Datum: centre of the underside; x points away from the column, y along the row of rods.

- Ties two piston rods together and carries a welding head below them.
- Rods from above at y ±17: ends 14.6 mm across the face on a 15.2 mm neck, tapped M8, to be centred and pulled tight from below.
- Head bracket against the underside: 5.5 mm holes for M5 at y ±30, 4.1 mm holes for 4 mm dowels at x 8, y ±28, and 14 mm openings round the rod screws.
- Column face at x −15; the plate moves past it and must not touch.
- A stop screw meets the plate from above at x −6, y 0. An acetal pad, 8.08 mm across and 5.5 long, has to stand 1.5 mm proud there.
- Load: 490 N upward on the bracket, 100 mm out from the rods.
- Dry workshop. 1,000 a year.

The column leaves 15 mm behind the rods, so the plate is 28 mm deep and clears it by 1 mm. It is 71 mm long, which leaves 3 mm outside the M5 threads.

The offset load tries to bend it along the row of holes. The plate is 10 mm thick. Even if all 43 mm of metal between the holes were only the 8.5 mm left under the rods, 49 N·m would give 49,000 / 518 = 95 MPa. Free-cutting steel carries that easily, holds M5 threads well and mills quickly from flat bar in two set-ups. It is blackened against rust.

Each rod sits in a seat 15.4 mm wide and 1.5 mm deep, which centres it; 8.5 mm of plate remains under the rod for the M8 screw to clamp.

The dowel holes are 4 mm for a press fit and lie off the screw line, at x 8. The pad's pocket is 4 mm deep, so 1.5 mm of acetal stands out to take the blow.

The model, in OpenSCAD:

```openscad
// End plate.

$fn = 96;

EDGE = 0.3;
BORE_YS = [-17, 17];
STOP_X = -6;
ROD_SUNK = 1.5;
ROD_CLEAR = 9;
PLATE_W = 28;
PLATE_L = 71;
PLATE_T = 10;
PLATE_SEAT = 15.4;
JIG_YS = [-30, 30];
JIG_D = 5;
PAD_D = 8;
PAD_SUNK = 4;
DOWEL_D = 4;
PLATE_DOWELS = [[8, -28], [8, 28]];
eps = 0.01;

// Hole down from z = 0, with a chamfered mouth
module edged_hole(d, depth) {
    translate([0, 0, -depth])
        cylinder(d = d, h = depth + eps);
    translate([0, 0, -EDGE])
        cylinder(r1 = d / 2, r2 = d / 2 + EDGE + eps, h = EDGE + eps);
}

module plate() {
    difference() {
        translate([-PLATE_W / 2, -PLATE_L / 2, 0])
            cube([PLATE_W, PLATE_L, PLATE_T]);

        for (y = BORE_YS) {
            translate([0, y, -eps])
                cylinder(d = ROD_CLEAR, h = PLATE_T + 2 * eps);
            translate([0, y, PLATE_T])
                edged_hole(PLATE_SEAT, ROD_SUNK);
        }

        for (y = JIG_YS)
            translate([0, y, -eps])
                cylinder(d = JIG_D, h = PLATE_T + 2 * eps);

        for (p = PLATE_DOWELS)
            translate([p[0], p[1], PLATE_T])
                edged_hole(DOWEL_D, PLATE_T + eps);

        translate([STOP_X, 0, PLATE_T])
            edged_hole(PAD_D, PAD_SUNK);
    }
}

plate();
```
